This plate closes the free end of a small screw slide and steadies the screw's tip. Measure from the screw's axis in the plate's outer face, x inwards.

- Base: 35 wide, its seat 27 below the axis. At x = 5, two M4 screws come up 6.5 past the seat, 6 either side of centre, and two 3 mm dowels stand 4 proud, 13 either side.
- Bearing 696 (6 x 15 x 5) from x = 3 to 8, held by its outer ring. The 6 mm tip ends at x = 2.
- The carriage, 34 wide and reaching 11 above and below the axis, stops against the plate at x = 10, with up to 400 N.
- Optional sensor on one side: two M3 at x = 2.5, 11.5 and 19.5 below the axis.
- Accessories: two M3 in the inner face, 14 below the axis, 8 apart.

Dry indoor use, 2,000 a year.

The bearing only steadies the screw, so the hard case is the carriage running into the plate. 400 N at axis height gives 10.8 N m at the foot. Across 10 mm of thickness, with the four foot holes taken out, that is about 31 MPa, which 6061-T6 carries easily.

I mill it from flat bar and cut foot and bearing seat in one set-up, because their 27 mm distance lines up the screw. The seat is 14.985 mm for a light press and 7 deep; a 13 mm hole beyond it clears the tip and leaves a lip for the outer ring.

Only the bearing needs metal up high. The plate therefore narrows from 35 mm to a crown of 10 mm radius, which leaves 2.5 mm round the seat. The shoulders lie 7 below the axis, so the carriage still meets them across its width. The dowel holes are 3.03 mm, a slip fit, so the plate lifts off together with the screw; alone it is held down by the tip in its bearing. Black anodising finishes it, with the bearing seat plugged: a coat 0.01 mm thick would take about 0.01 mm off the seat's diameter and make the press too tight.

The part in OpenSCAD (millimetres):

```openscad
// End plate. Origin: on the screw's axis, in the outer face.

$fn = 96;
eps = 0.01;

PITCH = [[1.6, 0.35], [2, 0.4], [3, 0.5], [4, 0.7]];
DRILL_POINT = 140;
TAP_RUNOUT = 3;  // run-out in pitches
MOUTH = 0.2;
EDGE = 0.25;
LEAD_IN = 0.5;
WIDTH = 35;
BASE_T = 8;
AXIS_Z = 35;
FOOT_SCREW_Y = 6;
FOOT_THREAD = 8;
DOWEL_Y = 13;
DOWEL_SLIP = 3.03;
DOWEL_DEPTH = 4.3;
DOWEL_DRILL = 2.8;
REAM_RUNOUT = 0.7;
FOOT_Z = BASE_T - AXIS_Z;
END_T = 10;
CROWN_R = 10;
SHOULDER_Z = -7;
NECK_R = 2.5;
SHOULDER_R = 2;
END_SENSOR_X = 2.5;
END_SENSOR_Z = -15.5;
SIDE_THREAD = 6;
SIDE_MOUTH = 0.4;
END_HOLES = [[-4, -14], [4, -14]];
TIP_SEAT = 7;
TIP_SEAT_D = 14.985;
TIP_RELIEF = 13;
SENSOR_PITCH = 8;

function both(value) = [-value, value];

function point_length(d) = d / 2 / tan(DRILL_POINT / 2);

// A body of revolution about z through [radius, z] points.
module turned(outline) {
    rotate_extrude() polygon(outline);
}

// A chamfered hole, tapped or reamed to d, with the drilled hole beyond it.
module blind(d, depth, drill, runout, mouth = MOUTH) {
    end = depth + runout;
    turned([
        [0, eps], [d / 2 + mouth + eps, eps], [d / 2, -mouth], [d / 2, -depth],
        [drill / 2, -depth], [drill / 2, -end], [0, -end - point_length(drill)]
    ]);
}

module tapped(d, depth, mouth = MOUTH) {
    pitch = lookup(d, PITCH);
    blind(d, depth, d - pitch, TAP_RUNOUT * pitch, mouth);
}

module dowel_hole(d) {
    blind(d, DOWEL_DEPTH, DOWEL_DRILL, REAM_RUNOUT);
}

// A flat-bottomed hole with a lead-in.
module bored(d, depth, lead_in = MOUTH) {
    turned([
        [0, eps], [d / 2 + lead_in + eps, eps], [d / 2, -lead_in],
        [d / 2, -depth], [0, -depth]
    ]);
}

// A convex outline extruded to END_T, chamfered around both faces.
module chamfered() {
    hull() {
        linear_extrude(END_T) offset(delta = -EDGE) children();
        translate([0, 0, EDGE]) linear_extrude(END_T - 2 * EDGE) children();
    }
}

module crown() {
    hull() {
        circle(CROWN_R);
        translate([-CROWN_R, SHOULDER_Z - SHOULDER_R])
            square([2 * CROWN_R, SHOULDER_R - SHOULDER_Z]);
    }
}

module foot() {
    hull() {
        for (y = both(WIDTH / 2 - SHOULDER_R))
            translate([y, SHOULDER_Z - SHOULDER_R]) circle(SHOULDER_R);
        translate([-WIDTH / 2, FOOT_Z]) square([WIDTH, SHOULDER_R]);
    }
}

// The fillet between crown and shoulder, with its chamfered edges.
module neck() {
    root = 1;  // overlap into the crown and the foot
    difference() {
        translate([CROWN_R - root, SHOULDER_Z - root, 0])
            cube([NECK_R + root, NECK_R + root, END_T]);
        translate([CROWN_R + NECK_R, SHOULDER_Z + NECK_R, 0])
            turned([
                [0, -eps], [NECK_R + EDGE + eps, -eps], [NECK_R, EDGE],
                [NECK_R, END_T - EDGE], [NECK_R + EDGE + eps, END_T + eps],
                [0, END_T + eps]
            ]);
    }
}

module end_plate_body() {
    chamfered() crown();
    chamfered() foot();
    for (side = [0, 1]) mirror([side, 0, 0]) neck();
}

difference() {
    rotate([90, 0, 90]) difference() {
        end_plate_body();
        translate([0, 0, END_T]) {
            bored(TIP_SEAT_D, TIP_SEAT, LEAD_IN);  // N7
            for (p = END_HOLES) translate(p) bored(3, END_T + eps);
        }
        translate([0, 0, -eps]) cylinder(h = END_T + 2 * eps, d = TIP_RELIEF);
    }
    for (z = both(SENSOR_PITCH / 2))
        translate([END_SENSOR_X, -WIDTH / 2, END_SENSOR_Z + z])
            rotate([90, 0, 0]) tapped(3, SIDE_THREAD, SIDE_MOUTH);
    for (y = both(FOOT_SCREW_Y))
        translate([END_T / 2, y, FOOT_Z])
            rotate([180, 0, 0]) tapped(4, FOOT_THREAD);
    for (y = both(DOWEL_Y))
        translate([END_T / 2, y, FOOT_Z])
            rotate([180, 0, 0]) dowel_hole(DOWEL_SLIP);
}
```
